- Plate that two crossed pairs of gears push in X and Y. While one pair pushes, the other's teeth slide through it sideways.
- Datum: centre of the underside; Z up.
- Gears: module 2, 20°, teeth thinned by 0.1 mm. One pair has 34 teeth and turns about Y at z = 47; the other has 19 and turns about X at z = 32. Each gear spans 30 to 50 mm from the centre.
- Travel: 49 mm each way in X and Y. One gear of each pair must always mesh over its full width.
- Push: 59 N in X, 105 N in Y. Total backlash: 0.2 mm.
- Below: M4 screws at x, y = ±40, entering 5.4 mm; 4 mm dowels at (−40, −20) and (40, 25), standing up 5 mm.
- Front face: a strip on M2 screws at x = ±13 and ±39.
- Brackets pass at z = 17. The teeth may run dry.
- Quantity: 3 a year.

Two racks cut at right angles leave a field of four-sided teeth that both gear pairs can use. Seventeen each way make the plate 106.8 mm square. At 49 mm of travel it still covers one gear of each pair, and its last row of teeth stands 1.3 mm past the gear's centreline.

Sliding wear, more than strength, settles the material: 7075 with a hard anodised surface. If two teeth take 105 N at their tips, the weakest section, 1.1 mm down, sees 53 × 1.09 / 2.24 = 26 MPa.

The plate is 15 mm thick: 4.5 mm of teeth over a 10.5 mm floor. The M4 holes are drilled 8 mm deep, which leaves 2.5 mm under the grooves. The grooves are 0.1 mm wider than half a pitch, which with the thinned gears gives 0.2 mm of backlash. The blank is located on its dowel holes, then rack-cut one way and the other.

CAD program (CadQuery, mm):

```python
"""Gear plate."""

from math import pi, radians, tan
import cadquery as cq

TAP_DRILL = {2: 1.6, 3: 2.5, 4: 3.3, 5: 4.2}
DOWEL_D = 4
REAMER_ROOM = 0.6  # a blind reamed hole is drilled so much deeper
EDGE_PITCH = 26
MODULE, PRESSURE = 2, 20
THINNING = 0.05  # of every tooth, in modules: 0.2 of backlash at the plate
PLATE_TEETH, PLATE_T = 17, 15
PLATE_SCREW_PITCH, PLATE_DOWELS = 80, [(-40, -20), (40, 25)]  # offset, so that it goes on one way
PLATE_THREAD = 6.5
PLATE_DRILLED = 8
PLATE_DOWEL_IN = 5
PLATE_DOWEL_HOLE = 4.03
STRIP_THREAD = 6
STRIP_DRILLED = 7.5
TOOTH_PITCH = pi * MODULE
PLATE_W = PLATE_TEETH * TOOTH_PITCH
STRIP_H = PLATE_T - 2.25 * MODULE


def grid(along, across, centre=(0, 0)):
    """The four corners of a rectangle of holes."""
    return [(centre[0] + i * along / 2, centre[1] + j * across / 2) for i, j in ((-1, -1), (1, -1), (1, 1), (-1, 1))]


STRIP_SCREWS = [(k - 1.5) * EDGE_PITCH for k in range(4)]
PLATE_SCREWS = grid(PLATE_SCREW_PITCH, PLATE_SCREW_PITCH)


def blind_thread(places, size, threaded, drilled):
    """The room of blind tapped holes that go in along the workplane's normal."""
    thread = places.circle(size / 2).extrude(threaded)
    return thread.union(places.circle(TAP_DRILL[size] / 2).extrude(drilled))


def blind_dowel_hole(places, size, reamed):
    hole = places.circle(size / 2).extrude(reamed)
    return hole.union(places.circle(DOWEL_D / 2 - 0.1).extrude(reamed + REAMER_ROOM))


slope = tan(radians(PRESSURE))
half_gap = TOOTH_PITCH / 4 + THINNING * MODULE / 2  # on the pitch plane
at_root, at_tip = half_gap - 1.25 * MODULE * slope, half_gap + MODULE * slope

plate = cq.Workplane("XY").box(PLATE_W, PLATE_W, PLATE_T, centered=(True, True, False))
for plane in ("XZ", "YZ"):  # two racks at right angles
    gaps = cq.Workplane(plane)
    for k in range(PLATE_TEETH + 1):
        x = (k - PLATE_TEETH / 2) * TOOTH_PITCH
        gaps = gaps.polyline(
            [(x - at_root, STRIP_H), (x + at_root, STRIP_H), (x + at_tip, PLATE_T), (x - at_tip, PLATE_T)]
        ).close()
    plate = plate.cut(gaps.extrude(PLATE_W, both=True))

bottom = cq.Workplane("XY")
front = cq.Workplane("ZX", origin=(0, -PLATE_W / 2, STRIP_H / 2))
plate = (
    plate
    .cut(blind_thread(bottom.pushPoints(PLATE_SCREWS), 4, PLATE_THREAD, PLATE_DRILLED))
    .cut(blind_dowel_hole(bottom.pushPoints(PLATE_DOWELS), PLATE_DOWEL_HOLE, PLATE_DOWEL_IN + 1))
    .cut(blind_thread(front.pushPoints([(0, x) for x in STRIP_SCREWS]), 2, STRIP_THREAD, STRIP_DRILLED))
)

result = plate
```
